- Seals a plastic terminal box to the flat roof of a motor against fine dust.
- Datum: middle of the box; x across, y toward the cable.
- Box base: 60 (x) by 64 (y), corners R4; open below, with walls 2.5 thick and a screw post of 9 (x) by 10 (y) in each corner. Four M3 screws at x ±25, y ±26, only 0.25 N·m each, as some threads are short.
- Inside, and to be left clear: a terminal board 46 x 26 with R6 corners, centred at (0, -6); an earth washer Ø8 at (-9, -24), which must sit on bare metal; a 12 mm lead hole at (-13, 16), slanted 40° in y, so that its mouth is 12 (x) by 15.7 (y).
- Roof near 100 °C, traces of oil. The box comes off for wiring and goes back on.
- 3,000 a year.

Weak screws call for a soft, narrow seal. At 0.25 N·m an M3 pulls roughly 0.25 / (0.2 × 0.003) = 420 N, so four give 1.7 kN. The box's walls and posts press on about 730 mm² of the rubber, which makes 2.3 MPa. In soft NBR, about 50 Shore A, that should squeeze a 1 mm sheet by about a fifth, to 0.8 mm.

NBR stands oil, and a flat sheet can be lifted and laid back. Liquid sealant would have to be scraped off at each rewiring.

The outline follows the box. The window is an octagon that leaves a web of 3.2 mm along the sides and fills the corners, where the 3.4 mm screw holes need rubber all round. The web could hardly be wider: the window's slanted side already passes the lead hole's mouth by just under 0.1 mm, the earth washer by only 0.2 mm and the board's corner by 0.3 mm. That is too little: in its 3.4 mm holes the gasket can shift 0.2 mm on the M3 screws, which laps it over the lead hole's mouth and leaves the earth washer nothing to spare. So the part as drawn does not surely keep them clear. The window's BOX_CUT must come down from 18.5 to 17, which moves the slanted sides out by 1 mm and still leaves 3 mm of rubber beyond the posts. One stroke of a steel-rule die cuts window, holes and outline together.

CAD program (OpenSCAD, mm):

```openscad
// Gasket.

$fn = 96;

CLEARANCE_M3 = 3.4;
BOX_W = 60;
BOX_L = 64;
BOX_CUT = 18.5;
BOX_R = 1.5;
BASE_R = 4;
BOX_HOLES = [for (x = [-25, 25], y = [-26, 26]) [x, y]];
GASKET_T = 1;
GASKET_RIM = 3.2;
eps = 0.01;

module octagon(inset = 0) {
    x = BOX_W / 2 - inset;
    y = BOX_L / 2 - inset;
    cut = BOX_CUT - inset * (1 - tan(22.5));
    offset(r = BOX_R) offset(delta = -BOX_R)
        polygon([
            [x, y - cut], [x - cut, y],
            [cut - x, y], [-x, y - cut],
            [-x, cut - y], [cut - x, -y],
            [x - cut, -y], [x, cut - y]
        ]);
}

module gasket() {
    difference() {
        linear_extrude(GASKET_T)
            offset(r = BASE_R)
                square([BOX_W - 2 * BASE_R, BOX_L - 2 * BASE_R], center = true);
        translate([0, 0, -eps])
            linear_extrude(GASKET_T + 2 * eps) {
                octagon(GASKET_RIM);
                for (p = BOX_HOLES)
                    translate(p) circle(d = CLEARANCE_M3);
            }
    }
}

gasket();
```
